A 50 mm encoder weighing about 110 g hangs on a thin spring at the rear of a servo motor, and this piece carries the spring on three M3 standoffs. With the standoffs' end plane as datum, they stand on a 67 mm circle at 30°, 150° and 270°; the spring's front face lies 4 mm behind, with two M3 fixing points on a 62 mm circle at 0° and 180°, and must touch nothing else. Two M3 screw heads, 5.5 mm across and 3 mm high, point forward from the spring on a 42 mm circle at 90° and 270°, the encoder's 14 mm shaft turns on the circles' common axis from the datum rearward, a 76 mm cover bore surrounds everything, the room is dry, and 500 a year are needed.

The spring's screw heads reach to 1 mm behind the datum, so the plate must be open there. A 50 mm bore clears them by 1.25 mm, lets the shaft through and makes the part a flat ring, 75 mm across, which slips into the cover with 0.5 mm to spare all round.

It is 2.5 mm of 6061-T6, laser cut, with its holes drilled in a jig. Three 3.4 mm holes take the standoff screws. Two 4.2 mm holes take clinch nuts whose 1.5 mm heads stand toward the spring: 2.5 + 1.5 mm puts it at the 4 mm asked, clear of the plate everywhere else. Around the clinch holes 3.9 mm of metal remain to the bore.

CAD program (FreeCAD, mm):

```python
"""Encoder plate."""

import math

import FreeCAD as App
import Part
from FreeCAD import Vector

CLEAR = {3: 3.4, 4: 4.5, 5: 5.5, 6: 6.6}  # ISO 273 clearance holes
STANDOFF_R = 33.5
PLATE_D, PLATE_BORE, PLATE_T = 75, 50, 2.5
CLINCH_HOLE = 4.2
FLEXURE_EAR_R = 31


def polar(radius, angle):
    return radius * math.cos(math.radians(angle)), radius * math.sin(math.radians(angle))


def circle_of(radius, count, first=0):
    return [polar(radius, first + 360 * k / count) for k in range(count)]


STANDOFF_HOLES = circle_of(STANDOFF_R, 3, 30)
EAR_HOLES = circle_of(FLEXURE_EAR_R, 2)


def holes(radius, points):
    return [Part.makeCylinder(radius, PLATE_T + 2, Vector(x, y, -1)) for x, y in points]


plate = Part.makeCylinder(PLATE_D / 2, PLATE_T)
plate = plate.cut(Part.makeCylinder(PLATE_BORE / 2, PLATE_T + 2, Vector(0, 0, -1)))
for hole in holes(CLEAR[3] / 2, STANDOFF_HOLES):
    plate = plate.cut(hole)
for hole in holes(CLINCH_HOLE / 2, EAR_HOLES):
    plate = plate.cut(hole)

result = plate
Part.show(result)
```
